- Cools the thyristor module of an induction heater: 24 W, no fan. Air rises through the hood from holes in its floor.
- A thermal switch on this part trips the machine at 85 °C, and must not do so in a workshop summer.
- Datum: the centre of its place on an upright metal wall. The wall is bare aluminium and earthed, and has four M4 threads, at ±67 mm sideways and ±25 mm in height.
- Module: insulated base 93 × 20 mm, 6 mm thick, with two M5 screws 80 mm apart. It needs bare, flat metal, and faces the service opening, away from the wall.
- Thermal switch: 16 mm across, with an M4 stud 6 mm long, beside the module.
- Room: 150 mm wide, 78 mm high between terminal block and circuit board, 50 mm deep.
- 400 a year.

Without a fan the air must rise by itself, so the fins stand upright and the section is constant over the height. That suits an extrusion in 6063, sawn to 74 mm.

The 7 mm back faces the service opening and carries the module. The 13 fins point to the wall, which closes the channels into chimneys. They are 3 mm thick with 7 mm between them. The two outer ones end in feet for the M4 screws, and the others stop 2 mm short of the wall.

The surface is about 0.083 m². At 8 W/m²K that makes 1 / (8 × 0.083) = 1.5 K/W, so 24 W gives 36 K. The 85 °C switch then holds in hood air of up to 49 °C.

The back is thick enough for the M5 threads, and every tapped hole opens between two fins. The part is anodised black, with the undersides of the feet masked. Bare metal on the bare wall earths it, should the module's insulation fail.

The extruded face can be some tenths of a millimetre out of flat over 93 mm, too much for the module. Its seat is therefore milled after anodising, flat to 0.05 mm: a strip right across the back, 24 mm high and 0.5 mm deep. That bares it too, and leaves 6.5 mm for the M5 threads.

CAD program (CadQuery, mm):

```python
"""Heat sink. An extrusion, fitted with its fins upright."""

import cadquery as cq

NEAR, FAR = -1, 1
SIDES = (NEAR, FAR)
CLEARANCE = {3: 3.4, 4: 4.5, 5: 5.5, 6: 6.6, 8: 9}
SINK_LENGTH = 74
SINK_H = 42
SINK_BACK = 7
SINK_FOOT = 3
SINK_FOOT_W = 14
FINS, FIN_PITCH, FIN_T = 13, 10, 3  # 0.083 m2: about 1.5 K/W for the module's 24 W
FIN_SPAN = (FINS - 1) * FIN_PITCH
SINK_SCREWS = [(side * (FIN_SPAN + SINK_FOOT_W) / 2, end * 25) for side in SIDES for end in SIDES]
MODULE_AT = (-5, 10)
MODULE_PITCH = 80
SEAT_W = 24
SEAT_DEPTH = 0.5  # milled after anodising, flat to 0.05 and bare
CUTOUT_AT = (-35, -17)
SINK_TAPS = [*[(5, (MODULE_AT[0] + end * MODULE_PITCH / 2, MODULE_AT[1])) for end in SIDES], (4, CUTOUT_AT)]  # each opens between two fins


def sink_extrusion():
    """It stands on its two outer fins, which end in feet."""
    back = (
        cq.Workplane("XZ", origin=(0, 0, SINK_H - SINK_BACK / 2))
        .rect(FIN_SPAN + FIN_T, SINK_BACK)
        .extrude(SINK_LENGTH / 2, both=True)
    )
    inner_fins = (
        cq.Workplane("XZ", origin=(0, 0, SINK_H / 2 + 1))
        .rarray(FIN_PITCH, 1, FINS - 2, 1)
        .rect(FIN_T, SINK_H - 2)
        .extrude(SINK_LENGTH / 2, both=True)
    )
    outer_fins = (
        cq.Workplane("XZ", origin=(0, 0, SINK_H / 2))
        .rarray(FIN_SPAN, 1, 2, 1)
        .rect(FIN_T, SINK_H)
        .extrude(SINK_LENGTH / 2, both=True)
    )
    feet = (
        cq.Workplane("XZ", origin=(0, 0, SINK_FOOT / 2))
        .rarray(FIN_SPAN + SINK_FOOT_W - FIN_T, 1, 2, 1)
        .rect(SINK_FOOT_W, SINK_FOOT)
        .extrude(SINK_LENGTH / 2, both=True)
    )
    return back.union(inner_fins).union(outer_fins).union(feet).edges("|Y").fillet(0.8)


top = cq.Workplane("XY", origin=(0, 0, SINK_H))

sink = sink_extrusion().copyWorkplane(top).pushPoints(SINK_SCREWS).hole(CLEARANCE[4])
for d, place in SINK_TAPS:
    sink = sink.copyWorkplane(top).pushPoints([place]).hole(d)

# the module's seat; the cutter runs out at both sides
sink = sink.copyWorkplane(top).pushPoints([(0, MODULE_AT[1])]).rect(FIN_SPAN + 2 * FIN_T, SEAT_W).cutBlind(-SEAT_DEPTH)

result = sink
```
